On a delivery robot each front caster hangs from a small plate that bridges an opening in the base plate, and three of these pieces hold the small plate exactly 16 mm above the base plate. An M5 screw runs up the axis of each, from its head under the base plate to its thread in the small plate, and is tightened to about 5 kN; that axis lies 10 mm from the edge of the opening. One caster pushes the small plate up, away from these pieces, with up to 350 N, which may fall mostly on a single screw as it swivels, on indoor floors that are sometimes wet, and 1,800 pieces are needed a year.

A plain round sleeve does this job, since only its length and the screw's way through matter. I turn it from 6061-T6 bar, which does not rust on wet floors: drilled through, faced to 16 mm and chamfered.

The bore is 5.5 mm, normal clearance for M5. The outside is 16 mm. Its edge then lies 8 mm from the screw's axis, so the whole end face rests on the base plate and stops 2 mm short of the opening.

Inside the chamfer that leaves an end face of 153 mm². The screw's 5 kN presses on it with 33 MPa, which is small for this alloy. The caster's 350 N pulls against the screw and takes off 2 MPa at most, so the end face stays pressed on the base plate. The wide foot also keeps the small plate from rocking when the caster pushes sideways.

Both ends have the same 0.5 mm outer chamfer, so the piece cannot be fitted the wrong way up.

CAD program (build123d, mm):

```python
"""Caster spacer."""

from math import radians, sin, tan
from build123d import *

clear = {3: 3.4, 4: 4.5, 5: 5.5, 6: 6.6, 8: 9, 10: 10.5}
lead_in = 0.5
base_z = 43
base_t = 5
base_top = base_z + base_t
caster_h = 64
caster_foot_d = 16
caster_foot_h = caster_h - base_top


def outline(*corners):
    """A face through corners (x, y) or (x, y, radius)."""
    spots, ends, edges = [Vector(c[0], c[1]) for c in corners], [], []
    for i, (corner, p) in enumerate(zip(corners, spots)):
        r = corner[2] if len(corner) > 2 else 0
        back, on = (spots[i - 1] - p).normalized(), (spots[(i + 1) % len(spots)] - p).normalized()
        half = radians(back.get_angle(on)) / 2
        ends.append((p + back * (r / tan(half)), p + on * (r / tan(half))))
        if r:
            edges.append(Edge.make_three_point_arc(ends[i][0], p + (back + on).normalized() * (r / sin(half) - r), ends[i][1]))
    edges += [Edge.make_line(ends[i - 1][1], ends[i][0]) for i in range(len(ends)) if (ends[i - 1][1] - ends[i][0]).length > 1e-6]
    face = Face(Wire(edges))
    return face if face.normal_at().Z > 0 else -face


def turned(*corners):
    """A half section (r, z) for a revolve about z."""
    return Plane.XZ * outline(*corners)


def sleeve(r0, r1, z0, z1, inner=0, outer=0):
    """The half section of a ring, with chamfers on its bore and on its outside."""
    bore = [(r0 + inner, z1), (r0, z1 - inner), (r0, z0 + inner), (r0 + inner, z0)] if inner else [(r0, z1), (r0, z0)]
    rim = [(r1 - outer, z0), (r1, z0 + outer), (r1, z1 - outer), (r1 - outer, z1)] if outer else [(r1, z0), (r1, z1)]
    return turned(*bore, *rim)


with BuildPart() as spacer:
    revolve(sleeve(clear[5] / 2, caster_foot_d / 2, 0, caster_foot_h, outer=lead_in))

result = spacer.part
```
